A rotary valve switches solvent at 1,200 bar between one centre port and eight outer ports. Design its fixed half, which carries all nine tube connections.

The datum is the sealing plane. A flat rotor of carbon-filled PEEK, 20 mm in diameter, is pressed against it with 3 kN. The rotor's grooves run from the centre to a radius of 1.6 mm and along that radius. They are 0.46 mm wide, and the outer ports sit there every 45 degrees.

The housing is 40 mm in diameter with a 26 mm bore, and its end face stands 0.3 mm beyond the sealing plane. It has three M3 threads at radius 16.3 mm, at 30, 150 and 270 degrees, and a 2.5 mm dowel on the same radius at 90 degrees, 2 mm proud. The rotor drags with about 1 N·m.

Tubes are 1/16 inch with 10-32 coned fittings; some have finger knobs 8.5 mm wide. Water, alcohols, acetonitrile. We have no hard coating. 2,000 a year.

Sealing needs more contact pressure than the liquid's 120 MPa. On a raised land 5 mm across, 3 kN gives 153 MPa; a 6 mm land would give only 106. The land stands 0.3 mm proud to reach the rotor inside the housing.

Nine fittings cannot stand side by side on a 3.2 mm circle. The outer ports therefore lean outward by 33 degrees, and their mouths lie on a radius of 10.3 mm, 7.9 mm apart. Farther out, the knobs have over 10 mm. The front is a cone square to these ports, so every thread starts on a full face. Passages of 0.45 mm join the ports to the land.

I turn it from cold-drawn 316, drill it, and grind the land last to remove burrs. Three sunk M3 screws carry 1 kN each from the springs, and the dowel takes the drag. Wear of the uncoated land is to be tested.

CAD program (FreeCAD, mm):

```python
"""Stator."""

import FreeCAD as App
import Part
from FreeCAD import Vector
from math import cos, radians, sin, tan

PORT_R = 1.6
PORT_SLANT = 33
PORT_DEPTH = 11.7
CONE_L = 2.7
STATOR_D = 40
Z = Vector(0, 0, 1)
CLEARANCE = 1  # straight bores start this far ahead of their mouth


def polar(r, angle, z=0):
    return Vector(r * cos(radians(angle)), r * sin(radians(angle)), z)


def drill(shape, bores):
    """Cuts bores (mouth, way, steps) with steps: (drill | flat | tap | cone, diameter, depth)."""
    for mouth, way, steps in bores:
        for kind, d, depth in steps:
            if kind == "cone":  # 40 degrees included
                tool = Part.makeCone(d / 2, d / 2 - CONE_L * tan(radians(20)), CONE_L, mouth + way * depth, way)
            else:
                tool = Part.makeCylinder(d / 2, depth + CLEARANCE, mouth - way * CLEARANCE, way)
            shape = shape.cut(tool)
    return shape


CONED_PORT = [("flat", 4.05, 6.2), ("flat", 1.65, PORT_DEPTH), ("cone", 4.05, 6.2), ("tap", 4.83, 5)]  # 10-32 port for 1/16 inch tube
DOWEL_D = 2.5
STATOR_DOWEL = polar(16.3, 90)
STATOR_LAND, LAND_D, STATOR_SEAT, PASSAGE_L, PASSAGE_D = 0.3, 5, 4.3, 4.3, 0.45
STATOR_BOLTS = [polar(16.3, a) for a in (30, 150, 270)]


def stator_port(angle):
    outward = polar(sin(radians(PORT_SLANT)), angle, cos(radians(PORT_SLANT)))
    return polar(PORT_R, angle) + outward * (PASSAGE_L + PORT_DEPTH), -outward, CONED_PORT


def stator_height(d):
    mouth = stator_port(0)[0]
    return mouth.z - (d / 2 - mouth.x) * tan(radians(PORT_SLANT))


PORT_ANGLES, STATOR_TOP = range(0, 360, 45), stator_height(11)
CENTRE_PORT = (Vector(0, 0, STATOR_TOP), -Z, CONED_PORT)
STATOR_HOLES = [(p + Z * 12, -Z, [("flat", 6, 12 - STATOR_SEAT), ("drill", 3.2, 12)]) for p in STATOR_BOLTS]
STATOR_KEY = (STATOR_DOWEL + Z * STATOR_LAND, Z, [("drill", DOWEL_D + 0.1, 2.4)])
STATOR_PASSAGES = [(mouth + way * PORT_DEPTH, way, [("drill", PASSAGE_D, PASSAGE_L + 0.3)]) for mouth, way, steps in map(stator_port, PORT_ANGLES)] + [
    (Vector(0, 0, 0), Z, [("drill", PASSAGE_D, round(STATOR_TOP - PORT_DEPTH + 0.3, 1))])]
bores = [stator_port(a) for a in PORT_ANGLES] + [CENTRE_PORT, STATOR_KEY] + STATOR_HOLES + STATOR_PASSAGES

rim = stator_height(STATOR_D)
land = Part.makeCylinder(LAND_D / 2, STATOR_LAND)
disc = Part.makeCylinder(STATOR_D / 2, rim - STATOR_LAND, Z * STATOR_LAND)
dome = Part.makeCone(STATOR_D / 2, 11 / 2, STATOR_TOP - rim, Z * rim)
piece = disc.multiFuse([land, dome]).removeSplitter()

result = drill(piece, bores).removeSplitter()
Part.show(result)
```
